- Datum: shaft axis and ball plane. One seal closes each side of a greased ball bearing.
- Outer ring, still: groove 64 mm in diameter, 7.3 to 8.8 mm out, reached through a 63 mm bore. The seal snaps in by hand tool and must not turn.
- Inner ring, turning: ground land of 47 mm; up to 2,500 rpm, so 6.2 m/s.
- Stiffening washer: steel, 62 x 51 x 0.5 mm, its inner face at 7.3 mm; it must be centred in the mould.
- A spinning disc starts 9.5 mm out; do not touch it.
- Keep dust and splashes out, but let surplus grease escape at about 0.3 bar.
- -10 to 80 °C, mineral grease; 200,000 a year.

Grease and 80 °C point to nitrile rubber, compression moulded straight onto the washer, which also keeps it from shrinking. Half the thickness of the washer's bore stays bare to centre it in the mould.

The rim is 64.4 mm when free, so the groove squeezes it by 0.2 mm all round. A sloping lead helps it past the 63 mm bore, and its 1.3 mm height fits the 1.5 mm groove.

The lip is 46.6 mm when free and presses on the land with 0.2 mm of radial squeeze. It leans outward: grease from within lifts it, and dirt from outside presses it shut. A waist of about 0.6 mm lets it bend. The lifting pressure remains to be tested. When free, the lip ends in a flat 8.5 mm from the ball plane, 1 mm short of the spinning disc. On the land it swings some 0.3 mm outward about its waist, which leaves about 0.7 mm. Grease that lifts it 0.1 mm off the land turns it further, to about 0.6 mm from the disc: still clear.

The part in CadQuery (millimetres):

```python
"""Seal, about z: z = 0 is the washer's inner face, 7.3 mm out from the ball plane, and +z points outward. Drawn free: the groove squeezes the rim, and the inner ring bends the lip outward at its waist. Half the washer's bore stays bare, to centre it in the mould."""

from math import radians, tan
import cadquery as cq

INNER_D = 47
CHAMFER = 0.4
RECESS_D = 63
SEAL_T = 1.5
SEAL_GROOVE_D = 64
WASHER_D, WASHER_BORE, WASHER_T = 62, 51, 0.5
RIM_SQUEEZE, RIM_TOP, RIM_LAND, RIM_LEAD = 0.2, 1.3, 0.4, 0.9  # a barb that fills four fifths of its groove
LIP_SQUEEZE, LIP_H, LIP_LAND, LIP_LEAN, WAIST_T = 0.2, 1.2, 0.25, 55, 0.4  # meant to lift at about 0.3 bar, not yet tested; lifted 0.1 off the land, it is still about 0.6 clear of the spinning disc


def slope(angle):
    return tan(radians(angle))


rim, bore, lip = SEAL_GROOVE_D / 2 + RIM_SQUEEZE, WASHER_BORE / 2, INNER_D / 2 - LIP_SQUEEZE
heel = lip + (LIP_H - LIP_LAND) / slope(LIP_LEAN)
waist = ((heel + bore) / 2, WAIST_T)
section = (
    cq.Sketch()
    .polygon([
        (lip, LIP_H), (lip, LIP_H - LIP_LAND), (heel, 0), (bore - CHAMFER, 0),
        (bore, WASHER_T / 2), (bore, WASHER_T), (WASHER_D / 2, WASHER_T), (WASHER_D / 2, 0),
        (rim - RIM_LEAD, 0), (rim, RIM_TOP - RIM_LAND), (rim, RIM_TOP), (RECESS_D / 2, SEAL_T),
        (bore, SEAL_T), waist, (heel, LIP_H), (lip, LIP_H),
    ])
    .vertices(cq.selectors.NearestToPointSelector((*waist, 0)))
    .fillet(CHAMFER)
    .reset()
)
seal = cq.Workplane("XZ").placeSketch(section).revolve(360, (0, 0, 0), (0, 1, 0))

result = seal
```
